Needed: a carrier that lets the pilot's camera of a survey drone nod in the nose, from 5° up to 30° down. The datum is the tilt axis, which runs across the aircraft through the camera's middle.

- Camera: 19 × 19 mm, from 10 mm ahead of the axis to 4 behind. Its lens barrel is up to 13.5 mm across and reaches 24 mm ahead. It has an M2 thread in each side, on the axis.
- Two brass pivots are clamped to the carrier's sides by the M2 screws that hold the camera.
- The pivots run in two cheeks 25 mm apart.
- The nose surrounds the front with a spherical seat of 19.8 mm radius.
- A 1.5 mm wire link drives it in the middle plane, 23 mm from the axis, 65° above the line aft. A stalled servo gives up to 24 N there, of which at most 22 N acts across the radius to the pin.
- The camera weighs 9 g; hard landings are 10 g.
- 25 a year.

A ball keeps the same gap to the nose at every angle, so I take a sphere of 19 mm radius, 0.8 mm clear of its seat. Sliced to 24.4 mm wide, it has 0.3 mm on each side between the cheeks.

The camera slides in from behind, into a pocket 19.2 × 19.3 mm, and stops against a wall with a 14.3 mm hole for the lens. The sides are 2.6 mm thick with 2.2 mm holes on the axis. One screw at each side then holds camera, ball and pivot together.

The crank is part of the ball: 1.5 mm thick and 5 wide, with a 1.8 mm hole for the wire. It stands only 4 mm out of the sphere to the pin. The link force, up to 22 N of it across the crank, bends its root with 22 × 4 / 6.25 = 14 MPa, which PA12 takes.

Sintering makes sphere, pocket and crank in one piece without supports. The pivot holes stand upright so that they come out round.

The model, in FreeCAD:

```python
"""Camera ball."""

import math
import FreeCAD as App
import Part
from FreeCAD import Vector

PLAY = 0.3  # between printed pieces that slide
FAR = 1500  # beyond the whole airframe
BALL_R, BALL_HALF, CAMERA_W, CAMERA_X, LENS_D, LENS_X = 19, 12.2, 19, (-10, 4), 14, -24
CRANK_R, CRANK_ANGLE = 23, 65
BUSH_BORE = 2.2
ARM_T = 1.5
PIN_D = 1.5


def slant(angle, about):
    """A unit vector at an angle: from y toward z about "x", from x toward z about "y"."""
    c, s = math.cos(math.radians(angle)), math.sin(math.radians(angle))
    return Vector(0, c, s) if about == "x" else Vector(c, 0, s)


def block(x=(-FAR, FAR), y=(-FAR, FAR), z=(-FAR, FAR)):
    """The room between limits along the three axes."""
    return Part.makeBox(*(abs(b - a) for a, b in (x, y, z)), Vector(min(x), min(y), min(z)))


def about(middle, size):
    return middle - size / 2, middle + size / 2


def rod(start, end, d):
    start, end = Vector(*start), Vector(*end)
    return Part.makeCylinder(d / 2, (end - start).Length, start, end - start)


CRANK_PIN = slant(CRANK_ANGLE, "y") * CRANK_R

ball = Part.makeSphere(BALL_R).rotated(Vector(0, 0, 0), Vector(1, 0, 0), 90)
ball = ball.common(block((-BALL_R - 1, BALL_R + 1), (-BALL_HALF, BALL_HALF), (-BALL_R - 1, BALL_R + 1)))

# crank
inner, outer = CRANK_PIN * 0.6, CRANK_PIN
along = slant(CRANK_ANGLE, "y") * (5 / 2)
side = slant(CRANK_ANGLE + 90, "y") * (5 / 2)
outline = Part.Wire([
    Part.LineSegment(inner - side, outer - side).toShape(),
    Part.Arc(outer - side, outer + along, outer + side).toShape(),
    Part.LineSegment(outer + side, inner + side).toShape(),
    Part.Arc(inner + side, inner - along, inner - side).toShape(),
])
crank = Part.Face(outline).translated(Vector(0, -ARM_T / 2, 0)).extrude(Vector(0, ARM_T, 0))
crank = crank.cut(rod((CRANK_PIN.x, -ARM_T, CRANK_PIN.z), (CRANK_PIN.x, ARM_T, CRANK_PIN.z), PIN_D + PLAY))

part = ball.fuse(crank).removeSplitter()
part = part.cut(block((CAMERA_X[0], BALL_R), about(0, CAMERA_W + 0.2), about(0, CAMERA_W + PLAY)))
part = part.cut(rod((0, 0, 0), (LENS_X, 0, 0), LENS_D + PLAY))
part = part.cut(rod((0, -BALL_R, 0), (0, BALL_R, 0), BUSH_BORE))

result = part.removeSplitter()
Part.show(result)
```
